The front flange bolts a 200 W servo motor to its machine and carries the front shaft bearing. Stations are mm behind the mounting face.

- Machine: 60 square face, pilot 50 h7 and 3 high, four M5 screws on a 70 circle at 45 degrees.
- Bearing 15 x 35 x 11, from -0.5 to 10.5. It takes 331 N across and, along the shaft, 121 N forward or 74 N rearward.
- A 19 mm shaft collar turns in front of the bearing; other versions take an oil seal of 25.5 there.
- Stator frame: joint at 10, register bore 52.8. Its outline has four flats, 39 wide and 60 across.
- Four M3 bolts from behind, at (27, 16.5) and each quarter turn, tips at 3.5.
- Winding starts at 13.35 inside 41 diameter, and at 12.35 outside 42.
- 33 W of heat passes to the machine.
- 50,000 a year.

The flange has to locate the bearing from the pilot and pass heat on, so it is one A380 die casting, turned from both sides. The plate is 6 thick.

The bearing seat is 35.02, which leaves room for retaining compound. In front, the 25.5 opening leaves a lip for the outer ring to stand against. Behind, a groove of 36 x 0.8 takes a light retaining ring that backs the bond against rearward thrust. The boss runs on to 13.1, so 1.8 mm of metal stands behind a groove 0.49 deep, and it still clears the winding by 0.25.

A ring-shaped pocket between boss and rim keeps the casting's walls even; four ribs of about 2 mm cross it. The spigot is 52.78 across and 1.6 long, short of the winding. The M3 threads go right through, which gives the bolts 6.5 mm of engagement.

The part in FreeCAD (millimetres):

```python
"""Front flange."""

import math
import FreeCAD as App
import Part
from FreeCAD import Vector

FRAME = 60  # across the flats
FLAT = 39  # width of a flat
EDGE_R = 1
RELIEF_R = 5  # the corner reliefs let a key reach the mounting screws
SEAM = 0.3  # edge break at the seams
FRAME_AT = 10
TIE_BOLT = (27, 16.5)  # one of four, set as a pinwheel
STOCK = 0.4  # left on cast faces that are machined
DRAFT = 0.5  # on the outside of the die castings and on the mouldings
CAST_R = 0.6  # inside corners of the castings
LEAD_IN = 0.3  # chamfer of bores and spigots
THREAD_EDGE = 0.15  # chamfer of the threads that open to the outside
REGISTER_PLAY = 0.02  # off each spigot's diameter
FLANGE_REGISTER = 52.8
FLANGE_SPIGOT = 1.6
M3 = 3
FLANGE_T, FLANGE_CORNER, FLANGE_EDGE = 6, 4, 0.4
PILOT_D, PILOT_H, PILOT_FIT = 50, 3, 0.01
MOUNT_PCD, MOUNT_HOLE = 70, 5.5
RECESS_D = 25.5  # takes an oil seal on other versions
FRONT_BEARING = (15, 35, 11)  # 6202
FRONT_BEARING_AT = -0.5
CIRCLIP_AT = FRONT_BEARING_AT + FRONT_BEARING[2]
FRONT_SEAT_D = FRONT_BEARING[1] + 0.02  # room for the retaining compound, which takes the thrust both ways
CIRCLIP_GROOVE = 36
CIRCLIP_SLOT = 0.8
BOSS_D, BOSS_END = 40.5, 13.1  # round the front bearing
FLANGE_POCKET_D, FLANGE_POCKET_AT, FLANGE_RIB = 48.5, 3, 2


def polar(radius, degrees):
    return radius * math.cos(math.radians(degrees)), radius * math.sin(math.radians(degrees))


def pinwheel(x, y):
    return [(x, y), (-y, x), (-x, -y), (y, -x)]


def lean(height, degrees):
    """How far a drafted wall moves over its height."""
    return height * math.tan(math.radians(degrees))


TIE_BOLTS = pinwheel(*TIE_BOLT)
MOUNT_HOLES = pinwheel(*polar(MOUNT_PCD / 2, 45))


def turned(points):
    """A half section, revolved about the Z axis."""
    corners = [Vector(r, 0, z) for r, z in points]
    face = Part.Face(Part.makePolygon(corners + corners[:1]))
    return face.revolve(Vector(0, 0, 0), Vector(0, 0, 1), 360)


def rounded(corners, z):
    """A closed wire at z through square corners, each given as ((x, y), radius)."""
    points = [Vector(x, y, z) for (x, y), r in corners]
    arcs = []
    for i, (_, r) in enumerate(corners):
        p = points[i]
        a = (points[i - 1] - p).normalize()
        b = (points[(i + 1) % len(points)] - p).normalize()
        middle = p + (a + b) * (r * (1 - math.sqrt(0.5)))
        arcs.append((p + a * r, middle, p + b * r))
    edges = []
    for i, arc in enumerate(arcs):
        edges.append(Part.Arc(*arc).toShape())
        edges.append(Part.LineSegment(arc[2], arcs[(i + 1) % len(arcs)][0]).toShape())
    return Part.Wire(edges)


def plate_outline(z):
    """The square mounting plate; its draft starts at the cast face."""
    inset = lean(z + STOCK, DRAFT)
    half = FRAME / 2 - inset
    return rounded([(p, FLANGE_CORNER - inset) for p in pinwheel(half, half)], z)


def body_outline(z):
    """Four flats between relieved corners."""
    inset = lean(z + STOCK, DRAFT)
    far, near = FRAME / 2 - inset, FLAT / 2 - inset
    corners = []
    for a, b, c in zip(pinwheel(far, near), pinwheel(near, near), pinwheel(near, far)):
        corners += [(a, EDGE_R - inset), (b, RELIEF_R + inset), (c, EDGE_R - inset)]
    return rounded(corners, z)


def rim(part, z):
    """The edges that lie at z."""
    return [e for e in part.Edges if abs(e.CenterOfMass.z - z) < 1e-4]


def flange_pockets():
    boss, pocket = BOSS_D / 2, FLANGE_POCKET_D / 2
    top, spigot_end = BOSS_END + STOCK, FRAME_AT + FLANGE_SPIGOT + STOCK
    pockets = turned([(boss + lean(top - FLANGE_POCKET_AT, 2), FLANGE_POCKET_AT),
                      (pocket - lean(spigot_end - FLANGE_POCKET_AT, 2), FLANGE_POCKET_AT),
                      (pocket, spigot_end), (pocket, top), (boss, top)])
    # ribs
    rib_top = FRAME_AT - 1
    wide = (FLANGE_RIB + 0.4) / 2
    slim = wide - lean(rib_top - FLANGE_POCKET_AT, 2)
    x = (boss + pocket) / 2 - 4
    profile = Part.makePolygon([Vector(x, -wide, FLANGE_POCKET_AT), Vector(x, wide, FLANGE_POCKET_AT),
                                Vector(x, slim, rib_top), Vector(x, -slim, rib_top),
                                Vector(x, -wide, FLANGE_POCKET_AT)])
    rib = Part.Face(profile).extrude(Vector(8, 0, 0))
    ribs = [rib.rotated(Vector(0, 0, 0), Vector(0, 0, 1), angle) for angle in (45, 135, 225, 315)]
    pockets = pockets.cut(ribs).removeSplitter()
    flats = [f for f in pockets.Faces if isinstance(f.Surface, Part.Plane) and f.CenterOfMass.z < FRAME_AT]
    return pockets.makeFillet(CAST_R, [e for f in flats for e in f.Edges])


def hole(x, y, d, edge, depth):
    """A hole up from the mounting face, with a chamfered mouth."""
    at = Vector(x, y, 0)
    return Part.makeCylinder(d / 2, depth + 1, at).fuse(Part.makeCone(d / 2 + edge, d / 2, edge, at))


pilot, seat, lip = (PILOT_D - PILOT_FIT) / 2, FRONT_SEAT_D / 2, RECESS_D / 2
groove, groove_end = CIRCLIP_GROOVE / 2, CIRCLIP_AT + CIRCLIP_SLOT
spigot, spigot_end = (FLANGE_REGISTER - REGISTER_PLAY) / 2, FRAME_AT + FLANGE_SPIGOT

plate = Part.makeLoft([plate_outline(0), plate_outline(FLANGE_T)], True, True)
plate = plate.makeFillet(FLANGE_EDGE, rim(plate, FLANGE_T))
plate = plate.makeChamfer(SEAM, rim(plate, 0))

# the body starts inside the plate
body = Part.makeLoft([body_outline(FLANGE_T / 2), body_outline(FRAME_AT)], True, True)
body = body.makeChamfer(SEAM, rim(body, FRAME_AT))

# pilot, spigot and bearing boss
core = turned([(0, -PILOT_H), (pilot - 0.2, -PILOT_H), (pilot, 0.2 - PILOT_H), (pilot, FRAME_AT / 2),
               (spigot, FRAME_AT / 2), (spigot, spigot_end - LEAD_IN), (spigot - LEAD_IN, spigot_end),
               (BOSS_D / 2 + 1, spigot_end), (BOSS_D / 2 + 1, BOSS_END), (0, BOSS_END)])
flange = plate.fuse(body).removeSplitter().fuse(core).removeSplitter()
flange = flange.cut(flange_pockets())

# recess, bearing seat and circlip groove
flange = flange.cut(turned([(0, -PILOT_H - 1), (lip, -PILOT_H - 1), (lip, FRONT_BEARING_AT), (seat, FRONT_BEARING_AT),
                            (seat, CIRCLIP_AT), (groove, CIRCLIP_AT), (groove, groove_end), (seat, groove_end),
                            (seat, BOSS_END - LEAD_IN), (seat + LEAD_IN, BOSS_END),
                            (seat + LEAD_IN, BOSS_END + 1), (0, BOSS_END + 1)]))

for x, y in MOUNT_HOLES:
    flange = flange.cut(hole(x, y, MOUNT_HOLE, LEAD_IN, FLANGE_T))
for x, y in TIE_BOLTS:
    flange = flange.cut(hole(x, y, M3, THREAD_EDGE, FRAME_AT))

result = flange.removeSplitter()
Part.show(result)
```
